Please design the pointer for a round 0 to 300 psi dial gauge that is held at any angle while it is read.

Measure from the dial's centre and face. The pointer turns through 270 degrees. It sits on a hub with a 3.2 mm spigot and a 4 mm shoulder 2.4 mm above the face, and the spigot's end is riveted over it. The psi ticks start at a radius of 21.9 mm; the long ones end at about 24.8. Dial screw heads stand 1.6 mm above the face at a radius of 16.3. The lens is 6.6 mm above the face.

At zero the pointer's side rests on a 1.2 mm pin at a radius of 20.8, whose centre lies 1.02 mm beside the zero line. Pressure arrives in jerks, so the pointer must be light. We need 30,000 a year.

The gauge is read at any angle, so the pointer has to balance about its hub, and the jerks ask for little mass. I stamp it from 0.4 mm aluminium 5052-H32 and paint it black.

The needle is 24.5 mm long, which lays its tip over the long psi ticks. It narrows from 2.2 to 0.6 mm. At the stop pin's radius it is 0.84 wide, so its side touches the pin when its centreline is on zero: 0.42 + 0.6 = 1.02 mm.

A shorter, wider tail balances the needle. It reaches 15.5 mm back and widens to a round end of 3.2. The moments of the two sides agree within about 2%.

The 5.4 mm boss leaves 1.1 mm of metal round the 3.2 hole, and covers the hub's 4 mm shoulder. Flat all over, the pointer passes 0.8 mm above the dial's screw heads.

The part in CadQuery (millimetres):

```python
"""Pointer, with the hub's axis at the origin and the needle along +X; z = 0 is its underside, 2.4 mm above the dial's face."""

import cadquery as cq

NEEDLE_L, NEEDLE_ROOT, NEEDLE_TIP = 24.5, 2.2, 0.6
TAIL_L = 15.5
TAIL_W = 3.2
BOSS_D = 5.4
POINTER_T = 0.4
HUB_SHANK_D = 3.2

needle = (
    cq.Workplane("XY")
    .polyline([
        (0, -NEEDLE_ROOT / 2),
        (NEEDLE_L, -NEEDLE_TIP / 2),
        (NEEDLE_L, NEEDLE_TIP / 2),
        (0, NEEDLE_ROOT / 2),
    ])
    .close()
    .extrude(POINTER_T)
)
tail = (
    cq.Workplane("XY")
    .polyline([
        (0, NEEDLE_ROOT / 2),
        (TAIL_W / 2 - TAIL_L, TAIL_W / 2),
        (TAIL_W / 2 - TAIL_L, -TAIL_W / 2),
        (0, -NEEDLE_ROOT / 2),
    ])
    .close()
    .extrude(POINTER_T)
)
tail_end = (
    cq.Workplane("XY")
    .center(TAIL_W / 2 - TAIL_L, 0)
    .circle(TAIL_W / 2)
    .extrude(POINTER_T)
)
boss = cq.Workplane("XY").circle(BOSS_D / 2).extrude(POINTER_T)
bore = cq.Workplane("XY").circle(HUB_SHANK_D / 2).extrude(POINTER_T)

result = boss.union(needle).union(tail).union(tail_end).cut(bore)
```
